Insulating carrier for four live terminals at the front of a transformer; each unit has an upper and a lower one, 4,000 a year.
- Datum: middle of the front face.
- Held at its ends by steel brackets, M6 bolts 198 mm each side. The brackets reach in to 186 mm.
- Terminals: aluminium straps 34 mm wide at 41 and 123 mm each side. Each has an M6 bolt 10.5 below the middle and an 8 mm peg, 3.2 long, 10 above it.
- Lower position only: an upright straddles the bar with a 40.6 mm slot, on two M6 bolts 9 above and below the middle.
- The straps bend back over the bar 44 above the middle.
- Loads: 150 N rearward on a terminal; 31 N m when a cable screw is tightened, which the peg must resist.
- 480 V between terminals, at least 25 mm of creepage; air to about 90 °C.

The bar must insulate, stay stiff when warm and not track when dusty. GPO-3, a glass-polyester laminate, does that, and it is cut and drilled from sheet on a mill with no mould.

It measures 430 x 40 x 9.53 mm. The 40 height fits the upright's slot with 0.6 to spare. Bare straps are 82 - 34 = 48 mm apart, and the outer ones end 46 mm short of the brackets, so creepage is ample.

The weakest section is at a strap, where a 6.6 mm bolt hole and an 8.3 mm peg hole leave 25 mm of height. A 150 N push there gives 14 N m over the 396 mm span, or about 37 MPa, which this laminate bears. The peg, 20.5 mm from its bolt, presses with 31/0.0205 = 1.5 kN, about 59 MPa over its 8 x 3.2 mm.

Both positions get the same eight bolt holes. The upper bar leaves the middle pair empty, which saves a second part.

The part in build123d (millimetres):

```python
"""Terminal bar, drawn lying on its back: the origin is the middle of the front face, y points up and z to the front as fitted."""

from build123d import *

M5 = 5
M6 = 6
M8 = 8
M10 = 10
CLEAR = {M5: 5.5, M6: 6.6, M8: 9, M10: 11}
ROUNDING = 3  # corners of the bar
BAR_L = 430
BAR_H = 40
BAR = 9.53
BAR_BOLT_X = 198
TERMINAL_PITCH = 82
TERMINAL_X = [(k - 1.5) * TERMINAL_PITCH for k in range(4)]  # from the left: H1 H3 H2 H4 above, X4 X2 X3 X1 below
STRAP_BOLT_Z = -10.5
PEG_HOLE = 8.3
PEG_Z = 10
SUPPORT_BOLT_PITCH = 18
SUPPORT_TIE_Z, SUPPORT_TIE_PITCH = 128, 20  # holes in the upright, not drilled in this bar
SUPPORT_BOLT_HOLES, SUPPORT_TIE_HOLES = ([(0, z + s * pitch / 2) for s in (-1, 1)] for z, pitch in ((0, SUPPORT_BOLT_PITCH), (SUPPORT_TIE_Z, SUPPORT_TIE_PITCH)))
BAR_HOLES, PEG_HOLES = sorted([(-BAR_BOLT_X, 0), *((x, STRAP_BOLT_Z) for x in TERMINAL_X), *SUPPORT_BOLT_HOLES, (BAR_BOLT_X, 0)]), [(x, PEG_Z) for x in TERMINAL_X]

with BuildPart() as bar:
    with BuildSketch():
        RectangleRounded(BAR_L, BAR_H, ROUNDING)
    extrude(amount=-BAR)
    with Locations(*BAR_HOLES):
        Hole(CLEAR[M6] / 2)
    with Locations(*PEG_HOLES):
        Hole(PEG_HOLE / 2)

result = bar.part
```
